On the lower journal of a lift screw, this ring passes a lock nut's clamping force to the inner ring of a ball bearing; it turns with the screw at up to 750 rpm in a damp room and carries none of the lifted load. The journal is 12 mm across, and below the bearing its M12 x 1 thread starts at 6 mm and ends at 20 mm, while the nut is 6 mm high and 18 mm across flats. The bearing's inner ring is 17.1 mm outside, its outer ring must not be touched, the housing bore around the journal is 24 mm, and two are needed a year.

The nut must tighten on the bearing before it runs out of thread. A spacer under 6 mm long would let it jam on the plain journal. At 9 mm the nut sits from 9 to 15 mm below the bearing, on full thread, with 5 mm of journal left over.

The outside is 16 mm. That stays inside the 17.1 mm inner ring, so the spacer cannot rub on the seal or the outer ring, and it leaves 4 mm all round in the housing bore. The bore is 12.2 mm, an easy slide over journal and thread.

It is turned and drilled from 303 stainless bar, which cuts cleanly and needs no plating in the damp. Both end faces are turned square to the bore and parallel within 0.02 mm, because a skewed face would tilt the inner ring when the nut is tightened. The outer edges have 0.3 mm chamfers.

The model, in OpenSCAD:

```openscad
// Bearing spacer.

$fn = 96;

SPACER_L = 9;
SPACER_BORE = 12.2;
SPACER_SIDE = [[7.7, 0], [8, 0.3], [8, SPACER_L - 0.3], [7.7, SPACER_L]];

rotate_extrude()
    polygon(concat(
        [[SPACER_BORE / 2, 0]],
        SPACER_SIDE,
        [[SPACER_BORE / 2, SPACER_L]]
    ));
```
